A spring in the shin pushes a roller up against a cam on the knee, which helps a prosthetic leg swing forward. The tappet is the slider between spring and roller. All heights are from the roller's centre with the leg straight.

The roller is a 625 bearing, 16 × 5 mm, on a 5 × 12 mm pin across the leg. The tappet slides in an 18 mm bore in aluminium whose mouth is 9.8 mm below; the spring, 17.2 mm outside, ends 21.5 mm below. The cam pushes it down by up to 5.4 mm, and it may rise 0.4. An M3 screw enters from the rear, 17.3 mm below, its tip 7 mm from the axis; it has to keep the tappet from turning and from flying out.

A lug on the knee swings past 7.5 mm to the left, down to 2.7 mm above the roller's centre. The cam stays at least 7 mm above it.

Spring force is 270 to 430 N. Sweat can get in. 300 a year.

The slider runs in aluminium at every step and must not seize or rust, so it is phosphor bronze, turned from bar. But wet with sweat, bronze corrodes bare aluminium round it, and the oxide can jam a slider with 0.04 mm of play. So the designer of the shin's frame is asked to have the bore hard-anodised, with a layer of 0.025 mm. Half of the layer grows inward, so the bore is machined to 18.025 mm and is 18 mm across after coating, which keeps the play. The slider goes in with water-resistant grease, which keeps the sweat off both.

The body is 17.96 mm across, 0.04 less than its bore, and 16.5 mm long, of which some 11 mm stay guided with the leg straight. The upper 9.5 mm are turned down to 14 mm. At full diameter the top would stand in the lug's way; so it clears by 0.5 mm. It ends 4.5 mm above the roller's centre, under the cam.

A slot 5.2 mm wide holds the roller with 0.1 mm on each side and is deep enough for its 8 mm radius. The pin's hole is reamed to 4.98 mm for a press fit.

The keyway is 3.2 mm wide and 9.8 mm long. On the 3 mm screw it allows 0.8 mm up and 6 mm down, a little past the travel at both ends, so the screw never takes the cam's load.

The part in build123d (millimetres):

```python
"""Tappet. Presses its roller on the housing's cam, which swings the shin forward.
It is phosphor bronze, and goes in greased; its bore is to be hard-anodised, and TAPPET_D across after coating.
The origin is the roller's centre, with z up; CAM_CENTRE, ROLLER_Z and KEY_Z are measured from the knee's axis."""

import math
from build123d import *

LEAD_IN = 0.4
RUNNING = 0.04  # play of a machined running fit
CAM_CENTRE = (6.4, -1.8)
CAM_R = 28
ROLLER_D = 16
ROLLER_B = 5
ROLLER_PIN_HOLE = 4.98
ROLLER_Z = CAM_CENTRE[1] - math.sqrt((CAM_R + ROLLER_D / 2) ** 2 - CAM_CENTRE[0] ** 2)
TAPPET_D, TAPPET_TOP, TAPPET_L, TAPPET_SLOT, TAPPET_TRAVEL = 18, 4.5, 26, 13, (-0.8, 6)  # travel counts downward from the straight leg; the cam uses -0.4 to 5.4; the screw in the keyway keeps the spring in
TAPPET_HEAD_D, TAPPET_HEAD_L = 14, 9.5  # the head passes the housing's lug
KEY_Z, KEY_W, KEY_FLOOR = -54.5, 3.2, 6.5


def side(y):
    """The plane of the side view at y: a sketch's x is x, and its y is z."""
    return Plane.XZ.offset(-y)


def front(x):
    """The plane of the front view at x: a sketch's x is y, and its y is z."""
    return Plane.YZ.offset(x)


def outline(points, grow=0):
    """A polygon; a third number rounds that corner."""
    corners = [p[:2] for p in points]
    clockwise = sum(a[0] * b[1] - b[0] * a[1] for a, b in zip(corners, corners[1:] + corners[:1])) < 0
    with BuildSketch() as sketch:
        Polygon(*(corners[::-1] if clockwise else corners), align=None)
        for x, y, *radius in points:
            if radius:
                fillet(sketch.vertices().sort_by_distance((x, y, 0))[0], radius[0])
        if grow:
            offset(amount=grow)
    return sketch.sketch


def disc(diameter, *places):
    with BuildSketch() as sketch:
        with Locations(*(places or [(0, 0)])):
            Circle(diameter / 2)
    return sketch.sketch


def box(x0, x1, y0, y1, radius=0):
    return outline([(*p, radius) if radius else p for p in ((x0, y0), (x1, y0), (x1, y1), (x0, y1))])


def half_section(profile):
    """The section of a turned piece from (diameter, z) points; a third number is the radius of the arc that ends there."""
    with BuildSketch(Plane.XZ) as sketch:
        with BuildLine():
            for a, b in zip(profile[-1:] + profile[:-1], profile):
                ends = (a[0] / 2, a[1]), (b[0] / 2, b[1])
                RadiusArc(*ends, b[2]) if len(b) > 2 else Line(*ends)
        make_face()
    return sketch.sketch


def chamfered(d, z0, z1, c=LEAD_IN):
    """A length of one diameter with both ends chamfered."""
    return [(d - 2 * c, z0), (d, z0 + c), (d, z1 - c), (d - 2 * c, z1)]


def solid_of(profile):
    """The section of a turned piece without a bore."""
    return half_section([(0, profile[0][1]), *profile, (0, profile[-1][1])])


TAPPET_STEP = TAPPET_TOP - TAPPET_HEAD_L
TAPPET_PROFILE = [*chamfered(TAPPET_D - RUNNING, TAPPET_TOP - TAPPET_L, TAPPET_STEP), (TAPPET_HEAD_D, TAPPET_STEP), *chamfered(TAPPET_HEAD_D, TAPPET_STEP, TAPPET_TOP)[2:]]
TAPPET_GAP = ROLLER_B + 0.2


def keyway():
    with BuildSketch() as sketch:
        with Locations((0, KEY_Z - ROLLER_Z + sum(TAPPET_TRAVEL) / 2)):
            SlotCenterToCenter(TAPPET_TRAVEL[1] - TAPPET_TRAVEL[0] - (KEY_W - 3), KEY_W, rotation=90)
    return sketch.sketch


with BuildPart() as tappet:
    revolve(solid_of(TAPPET_PROFILE), Axis.Z)
    extrude(side(0) * box(-TAPPET_D, TAPPET_D, TAPPET_TOP - TAPPET_SLOT, TAPPET_D), TAPPET_GAP / 2, both=True, mode=Mode.SUBTRACT)
    extrude(side(0) * disc(ROLLER_PIN_HOLE), TAPPET_D, both=True, mode=Mode.SUBTRACT)
    extrude(front(KEY_FLOOR) * keyway(), TAPPET_D, mode=Mode.SUBTRACT)

result = tappet.part
```
